We need 2,000 pins a year to join a hydraulic damper's rod to the fork of a prosthetic knee. Measured from the middle, the rod's eye carries a PTFE-lined bush, 8 mm bore and 12 mm long; the titanium fork's lugs run from 6.5 to 19 mm on both sides, bored 8 mm. An M4 set screw enters one lug square to the pin, 12.5 mm from the middle. The damper pushes with up to 9.8 kN. The fork turns against the eye by roughly the knee's own angle, about 65° at each step and 135° in sitting, and all turning must take place in the bush. Moisture is present, and the pin must come out for service.

Strength and surface decide here. The pin is double-sheared, 4.9 kN on each side, or about 98 MPa. Bending is worse: if each lug spreads its load evenly along its length, which gives the longest lever, the middle sees 4.9 kN × 9.75 mm = 48 N·m, about 960 MPa. Stainless 420, turned, hardened to 50 HRC and ground, yields at about 1,300 MPa, so it stands that without rusting, and gives the lined bush a smooth partner. Tempered down to 34 HRC it would yield at about 850 MPa and bend, so the hardness belongs on the drawing.

The diameter is 7.97 mm, so it slides into the 8 mm bores by hand. The length of 38 mm ends flush with the lugs, and both ends are tapered for entry.

One flat, 6 mm long and 0.6 mm deep, sits under the set screw. It keeps the pin from turning in the lugs and from creeping out, so no head or clip is needed. It lies within one lug, away from the highly bent middle.

The part in CadQuery (millimetres):

```python
"""Upper pin."""

import cadquery as cq

HEAD_HALF = 19
PIN_FLAT = 3.4
PIN_SCREW_Y = 12.5
UPPER_PIN = ((0, -HEAD_HALF), (3.5, -HEAD_HALF), (3.985, 0.8 - HEAD_HALF), (3.985, HEAD_HALF - 0.8), (3.5, HEAD_HALF), (0, HEAD_HALF))

pin = cq.Workplane("XZ").polyline(UPPER_PIN).close().revolve(360, (0, 0), (0, 1))
flat = (
    cq.Workplane("XY", origin=(PIN_FLAT, 0, PIN_SCREW_Y))
    .box(10 - PIN_FLAT, 20, 6, centered=(False, True, True))
)

result = pin.cut(flat)
```
